Former and inner insulation for one low-voltage coil of a 100 kVA transformer.

- Datum: the limb's axis, at the coil's lower end.
- Inside stands a core limb of stepped section, whose corners lie on a circle of 125 mm. The finished coil is lowered over it and must not scrape.
- Four round beech sticks are then driven into the limb's steps and press outward on the part, to centre the coil.
- Outside, copper strip is wound straight onto it, two strands of 10 × 2.5 mm together, 62 turns in two layers. The coil's inside diameter is 135 mm.
- Support rings lie below and above, 340 mm apart.
- 231 V between the coil and the earthed core.
- Dried and varnished with the coil, then under oil at up to 100 °C.
- We need 900 a year.

This tube is a winding former first and insulation second. Paper wound on a mandrel gives both in one piece: it is round and seamless, it takes varnish and oil, and a mandrel is the only tool.

Between the limb's corners and the coil there are 5 mm on each side. The tube takes 3 mm of that and leaves 2 mm free:

- The bore is 129 mm, so the coil drops over the limb without its corners cutting the paper. The sticks take up the play afterwards.
- The outside is 135 mm, the coil's inside diameter, so the first layer lies directly on the tube.
- At 3 mm the voltage is no burden: 231 / 3 = 77 V per millimetre. The wall is there to carry the strip during winding and the sticks' pressure later.

The length is 340 mm, the full distance between the support rings. No turn can then slip past an end and face the bare core. The ends are plain, as the rings hold the coil lengthwise.

CAD program (CadQuery, mm):

```python
"""LV tube."""

import cadquery as cq

WINDOW_H = 380
COIL_RING_T = 20
COIL_H = WINDOW_H - 2 * COIL_RING_T
COIL_BORE = 129
LV_COIL_D = (135, 169)

result = cq.Workplane("XY").circle(LV_COIL_D[0] / 2).circle(COIL_BORE / 2).extrude(COIL_H)
```
